We need a front for the robot pedestal that stiffens the open end of its sheet-steel hood and still lets a fitter reach the lift. Work from the floor and the cabinet's centreline.

The hood is 2 mm steel, 374 wide inside and 901 high inside, with 48 mm inside radii at the two top corners. You close its end. Behind you stand two guide rails at y = ±118, each 23 wide, from z = 70 to 890, and a ball screw on the centreline whose nut travels from z = 94 to 594. All of them are greased from the front. The base plate's top is at z = 20. The plate is 374 wide, just as wide as the hood inside, and the hood is lowered over it.

A separate frame for a clear guard will sit behind your opening and follow its size, with a lip that takes 20 mm on every side. The only loads are handling and people leaning on the hood. One per station, so 100 a year.

Access sets the opening and the hood sets the outline, so this is a flat ring laser cut from 2 mm DC01, with no bends. The outside is 373.6 wide and 900.8 high, which leaves 0.2 mm to the hood for fitting and welding.

The opening is 318 wide. The rails' outer edges lie at y = ±129.5, so the guard frame's 20 mm lip still leaves about 10 mm free beside each. It runs from z = 32 to 851. Inside the lip that covers the nut's whole travel and all but the top 59 mm of the rails.

What remains is a jamb of 28 mm at each side, a 32 mm sill and about 50 mm above. Welded in, this closed ring keeps the hood's sides from spreading. Its seams to them stop 100 mm above the floor, so that below that the sides can still spring over the base plate. The opening's corners have a 4 mm radius. Seams are dressed and edges brushed before it is powder coated with the hood.

CAD program (FreeCAD, mm):

```python
"""End frame, lying flat: x is the cabinet's y, y the height above the floor, and z the sheet's thickness."""

import math

import FreeCAD as App
import Part
from FreeCAD import Vector

CAB_W = 378
CAB_H = 903
CAB_R = 50
SHEET = 2
JAMB, LINTEL, SILL = 30, 52, 32
WELD_GAP = 0.2
OPENING, OPENING_Z = (CAB_W - 2 * JAMB, CAB_H - LINTEL - SILL), (SILL + CAB_H - LINTEL) / 2


def arch(inset):
    """The cabinet's end view, in y and height."""
    x = CAB_W / 2 - inset
    y = CAB_H - inset
    r = CAB_R - inset
    d = r * (1 - math.sqrt(0.5))  # from the sharp corner to the middle of its arc, along x and y
    outline = [
        Part.LineSegment(Vector(-x, 0, 0), Vector(x, 0, 0)),
        Part.LineSegment(Vector(x, 0, 0), Vector(x, y - r, 0)),
        Part.Arc(Vector(x, y - r, 0), Vector(x - d, y - d, 0), Vector(x - r, y, 0)),
        Part.LineSegment(Vector(x - r, y, 0), Vector(r - x, y, 0)),
        Part.Arc(Vector(r - x, y, 0), Vector(d - x, y - d, 0), Vector(-x, y - r, 0)),
        Part.LineSegment(Vector(-x, y - r, 0), Vector(-x, 0, 0)),
    ]
    return Part.Face(Part.Wire([c.toShape() for c in outline]))


frame = arch(SHEET + WELD_GAP).extrude(Vector(0, 0, SHEET))

opening = Part.makeBox(*OPENING, SHEET, Vector(-OPENING[0] / 2, OPENING_Z - OPENING[1] / 2, 0))
opening = opening.makeFillet(4, [e for e in opening.Edges if e.BoundBox.ZLength > SHEET / 2])

result = frame.cut(opening)
Part.show(result)
```
